Please design the segment of a guy collar for aerial masts. Three of these, all alike, bolt into a ring round a tube of 25 to 40 mm; we need 90,000 a year.

Take the mast's axis as datum, with the ring shut. Arm A points at 90°, arm B at −30°. On each arm the segment meets its neighbour on a plane 1 mm clockwise of the arm's centre line. It lies clockwise of that plane on A and anticlockwise on B. An M6 bolt crosses each plane 28 mm from the axis, its head on this segment at A, its nut on this segment at B.

A stay wire of 2 to 4 mm is hooked in on arm A, 60 mm out. It pulls 500 N, 59° down from the ring's plane, and must not chafe.

The grip needs 1040 N of tension round the ring. Bolts may pull 2500 N, but the installer has no torque wrench. Only 30 mm of tube is free. It stays outdoors.

The wire pulls mostly along the mast, so the strip stands on edge: S235, 20 mm wide and 3 mm thick. At the lug's bend, 44 mm in from the eye, the stress is about 99 MPa.

Between the arms the strip forms a shallow V with a 12 mm root radius. Tubes of 25 to 40 mm all touch its flat flanks.

The strip folds at 880 N of bolt pull at most, short of the 1040 N needed. The flange on arm B therefore runs to 42 mm, so that its tip meets the neighbour and props the joint. That contact also tells the installer that the joint is nearly tight, though on a 25 mm tube it comes too early. On every tube the nuts therefore go on past it, in turn, to 2500 N a bolt. That takes 3 to 5 N m, or 30 to 50 N at the end of a 100 mm spanner, and the fitting instructions must say so.

The bolt holes are 7 mm, which lets the folding strip lean 15° on its bolt. The eye is 7 mm, countersunk to 8 mm on the burr side and rounded on the other to spare the wire.

At 90,000 a year a progressive die pays: it pierces, parts and forms slit coil. Tumbling removes burrs, and zinc plating with yellow passivate follows forming, so cut edges are covered.

The model, in FreeCAD:

```python
"""Bracket. The lug runs along +Y. Z is the axis of the ring when it is bolted shut."""

from math import cos, isclose, radians, sin, sqrt

import FreeCAD as App
import Part
from FreeCAD import Vector

THICK = 3
WIDTH = 20
EDGE_R = 0.4
ARM_ANGLE = 120
BOLT_AT = 28
FLANGE_END = 42
EYE_AT = 60
TIP_AT = 71
SIDE_STEP = 1  # lug and flange meet this far beside the axis
TIP_R = 10.5
EYE_D = 7
EYE_MOUTH_D = 8  # spares the stay wire
BOLT_HOLE_D = 7  # ISO 273 coarse for M6: the strip can lean 15 degrees on its bolt
LUG_BEND_AT = 13
FLANGE_BEND_AT = 16
LUG_BEND = 53
FLANGE_BEND = 46  # flatter than the lug's, which centres the V so that both flanks bear on the mast
BEND_R = THICK  # the tightest that this strip bears
SADDLE_R = 12

SHOULDER_AT = TIP_AT - TIP_R + sqrt(TIP_R**2 - (WIDTH / 2) ** 2)  # the round tip starts here


def toward(angle):
    return Vector(cos(radians(angle)), sin(radians(angle)), 0)


def on_lug(at):
    return Vector(SIDE_STEP, at, 0)


def on_flange(at):
    return toward(-ARM_ANGLE) * SIDE_STEP + toward(90 - ARM_ANGLE) * at


def across(corner, heading_in, heading_out):
    """The corner on the other face of the strip."""
    reach = THICK / cos(radians((heading_out - heading_in) / 2))
    return corner + toward((heading_in + heading_out) / 2 + 90) * reach


def edge_at(shape, point):
    """The edge whose centre is nearest to the point."""
    return min(shape.Edges, key=lambda edge: edge.CenterOfMass.distanceToPoint(point))


def is_upright(edge):
    return isclose(abs(edge.tangentAt(edge.FirstParameter).z), 1, abs_tol=1e-6)


# Headings of the strip from the tip to the flange's end
LUG = -90
LUG_FLANK = LUG + LUG_BEND
FLANGE = 90 - ARM_ANGLE
FLANGE_FLANK = FLANGE - FLANGE_BEND

gap = on_flange(FLANGE_BEND_AT) - on_lug(LUG_BEND_AT)
flank_length = gap.cross(toward(FLANGE_FLANK)).z / toward(LUG_FLANK).cross(toward(FLANGE_FLANK)).z
ROOT = on_lug(LUG_BEND_AT) + toward(LUG_FLANK) * flank_length

# Lug, saddle and flange
near = [on_lug(SHOULDER_AT), on_lug(LUG_BEND_AT), ROOT, on_flange(FLANGE_BEND_AT), on_flange(FLANGE_END)]
far = [
    across(near[0], LUG, LUG),
    across(near[1], LUG, LUG_FLANK),
    across(near[2], LUG_FLANK, FLANGE_FLANK),
    across(near[3], FLANGE_FLANK, FLANGE),
    across(near[4], FLANGE, FLANGE),
]
outline = [Vector(p.x, p.y, -WIDTH / 2) for p in near + far[::-1] + near[:1]]
bracket = Part.Face(Part.makePolygon(outline)).extrude(Vector(0, 0, WIDTH))
bends = [
    (near[1], BEND_R + THICK),
    (far[1], BEND_R),
    (near[2], SADDLE_R),
    (far[2], SADDLE_R + THICK),
    (near[3], BEND_R + THICK),
    (far[3], BEND_R),
]
for corner, radius in bends:
    bracket = bracket.makeFillet(radius, [edge_at(bracket, corner)])

# Round tip
start = Vector(SIDE_STEP, SHOULDER_AT, -WIDTH / 2)
end = Vector(SIDE_STEP, SHOULDER_AT, WIDTH / 2)
tip_outline = Part.Wire([
    Part.Arc(start, on_lug(TIP_AT), end).toShape(),
    Part.LineSegment(end, start).toShape(),
])
tip = Part.Face(tip_outline).extrude(Vector(THICK, 0, 0))
bracket = bracket.fuse(tip).removeSplitter()

# Rounded edges along both faces
bracket = bracket.makeFillet(
    EDGE_R,
    [
        edge
        for edge in bracket.Edges
        if not is_upright(edge) and not isclose(edge.Length, THICK, abs_tol=1e-6)
    ],
)

# Eye: countersunk on the burr side, rolled over on the other
eye = on_lug(EYE_AT)
bracket = bracket.cut(Part.makeCylinder(EYE_D / 2, 2 * THICK, eye, Vector(1, 0, 0)))
bracket = bracket.cut(Part.makeCone(EYE_MOUTH_D / 2, 0, EYE_MOUTH_D / 2, eye, Vector(1, 0, 0)))
bracket = bracket.makeFillet(EDGE_R, [edge_at(bracket, eye + Vector(THICK, 0, 0))])

# Bolt holes
for position, heading in ((on_lug(BOLT_AT), LUG), (on_flange(BOLT_AT), FLANGE)):
    bracket = bracket.cut(Part.makeCylinder(BOLT_HOLE_D / 2, 2 * THICK, position, toward(heading + 90)))

result = bracket
Part.show(result)
```
